- Needed: 200 a year. Each carries one small wheel that presses a rubber track to the floor, and also spaces and holds the track's outer cover.
- All distances run outward from the outer face of a 2.28 mm frame plate, which has a 5 mm hole for this part.
- Wheel: two 6 x 13 x 5 mm ball bearings, starting at 11.2 and 26.8 mm. Only their inner rings, 8.2 mm across, may be touched. The wheel's body begins at 5.5 mm, with a 12.9 mm bore.
- Cover: a boss whose face is at 32.1 mm, with a socket 6.1 mm across and 0.8 mm deep.
- An M3 screw from behind the plate passes through to a thread in the cover and clamps all three.
- Worst load: 47 N radially, 21.5 mm out, when one wheel takes its whole side on a sill.
- Dusty indoor floors.

One M3 screw has to clamp plate, axle and cover, so the axle is a sleeve with a 3.2 mm bore, turned off the bar in 6061.

A 4.94 mm spigot, 2 mm long, centres it in the plate without coming through. An 11 mm collar gives the clamp a broad foot. It tapers to 8.2 mm by 4.4 mm out, before the wheel begins, and that diameter runs on to a shoulder at 11.2 mm that meets only the bearing's inner ring.

The journal is 5.99 mm, for a slide fit in both bearings. It ends at 32.9 mm, at the bottom of the cover's socket, so it locates the cover too.

I treat it as a cantilever, since the cover hangs on the axles. At the shoulder, 47 N x 10.3 mm / 19.4 mm³ = 25 MPa, a small part of what 6061-T6 bears.

The part in build123d (millimetres):

```python
"""Road axle. Its spigot stands in the frame and its nose in the cover; the cover's screw goes through it."""

from build123d import *

ADD = Mode.ADD
SHEET = 2.28  # aluminium plates
TRACK_X = 93
AXLE_D = 6
BEARING_W = 5
BEARING_GAP = 10.6
SPIGOT_D = 5
SPIGOT_L = 2
FRAME_X = 69.2
FRAME_OUT = FRAME_X + SHEET
COVER_X = 110.6
COVER_BOSS = 7
COVER_PILOT = 0.8


def turned(*profile, angles=(0, 360), mode=ADD):
    """A body of revolution about z through (radius, height) points."""
    with BuildSketch(Plane.XZ.rotated((0, 0, angles[0]))) as section:
        Polygon(*profile, align=None)
    revolve(section.sketch, Axis.Z, angles[1] - angles[0], mode=mode)


STUB_L = COVER_X - COVER_BOSS - FRAME_OUT
AXLE_SHOULDER = TRACK_X - BEARING_GAP / 2 - BEARING_W - FRAME_OUT
AXLE_FOOT, AXLE_BORE, ROAD_AXLE_L = ((SPIGOT_D / 2 - 0.3, -SPIGOT_L), (SPIGOT_D / 2 - 0.03, 0.3 - SPIGOT_L), (SPIGOT_D / 2 - 0.03, 0), (5.5, 0)), 3.2, STUB_L + COVER_PILOT


def axle_nose(length):
    """An axle from its free end: lead-in, the journal for two 686 bearings, their shoulder, and the collar."""
    r = AXLE_D / 2 - 0.005
    return ((r - 0.3, length), (r, length - 0.3), (r, AXLE_SHOULDER), (4.1, AXLE_SHOULDER), (4.1, 4.4), (AXLE_FOOT[-1][0], 3))


outside = (*AXLE_FOOT, *axle_nose(ROAD_AXLE_L)[::-1])
bore = AXLE_BORE

with BuildPart() as part:
    turned((bore / 2, outside[0][1]), *outside, (bore / 2, outside[-1][1]))

result = part.part
```
